A wall is needed inside a vacuum chamber, to keep a filter's radio-frequency field off a sensitive ion detector while letting the ions through. One per instrument, 500 a year.

Datum: the ion axis and the chamber floor, 32 mm below it.

- Chamber: 80 mm wide, symmetrical about the axis, 74 mm high under a flat lid.
- The filter's rods, at up to 2.7 kV, end 3.5 mm in front of the wall's rear face. Keep 2 mm from them.
- In front, above the floor, 21 mm is free before the next support.
- Floor: two M4 threads, 26 mm either side of the axis and 9 mm in front of the wall's rear face.
- Ion beam: up to 5 mm across.
- Must be earthed through the chamber, and be lowered in from above.

A thin conducting wall with a foot does the whole job, so I laser-cut 1 mm sheet and make one bend. 316, electropolished, gives off little gas and has no burrs facing the rods.

The wall is 79.4 mm wide and 73.5 mm high. That leaves 0.3 mm at each side and 0.5 mm under the lid: small enough to close the field off, and loose enough to lower it in without scraping.

With a 1 mm sheet, the rods' ends stay 2.5 mm away. Thicker stock would eat into that gap.

The ions pass a 6 mm hole on the axis, 0.5 mm clear of the beam all round. Anything larger would only let more field through.

The foot is 16 mm long and points forwards, over the threads. Its two 4.5 mm holes leave room to shift the hole onto the axis, and the screws earth the sheet.

The model, in FreeCAD:

```python
"""Detector screen.

The origin is the centre of the wall's rear face, 4.75 mm above the ion axis.
x runs across the chamber, y up and z forwards; FWD and RIGHT are only names for x and y here.
"""

import math

import FreeCAD as App
import Part
from FreeCAD import Vector

FWD = Vector(1, 0, 0)
RIGHT = Vector(0, 1, 0)

SKIN = 1
MAN_TOP = 42
POCKET_W = 80
FLOOR = -32
SCREEN_W, SCREEN_H, EXIT_D = POCKET_W - 0.6, MAN_TOP - FLOOR - 0.5, 6  # walls the detector off from the rods' RF
ION_AXIS = Vector(0, -FLOOR - SCREEN_H / 2, 0)
SCREEN_SCREWS = [Vector(x, -SCREEN_H / 2, 9) for x in (-26, 26)]


def tray(w, h, t, wall):
    """A sheet pan on z = 0, with a flange of height wall at -y."""
    x, y = -w / 2, h / 2
    bend_y, bend_z = -y + 2 * t, 2 * t

    def bend(radius, angle):
        a = math.radians(angle)
        return Vector(x, bend_y + radius * math.cos(a), bend_z + radius * math.sin(a))

    def line(a, b):
        return Part.LineSegment(a, b).toShape()

    def arc(radius, start, end):
        return Part.Arc(bend(radius, start), bend(radius, (start + end) / 2), bend(radius, end)).toShape()

    outer_top, inner_top = Vector(x, -y, wall), Vector(x, -y + t, wall)
    low, high = Vector(x, y, 0), Vector(x, y, t)
    profile = Part.Wire([
        line(low, high),
        line(high, bend(t, 270)),
        arc(t, 270, 180),
        line(bend(t, 180), inner_top),
        line(inner_top, outer_top),
        line(outer_top, bend(2 * t, 180)),
        arc(2 * t, 180, 270),
        line(bend(2 * t, 270), low),
    ])
    return Part.Face(profile).extrude(FWD * w)


screen = tray(SCREEN_W, SCREEN_H, SKIN, 16)
cutters = [Part.makeCylinder(EXIT_D / 2, SKIN + 2, ION_AXIS - Vector(0, 0, 1))]
cutters += [Part.makeCylinder(4.5 / 2, SKIN + 2, spot - RIGHT, RIGHT) for spot in SCREEN_SCREWS]

result = screen.cut(cutters)
Part.show(result)
```
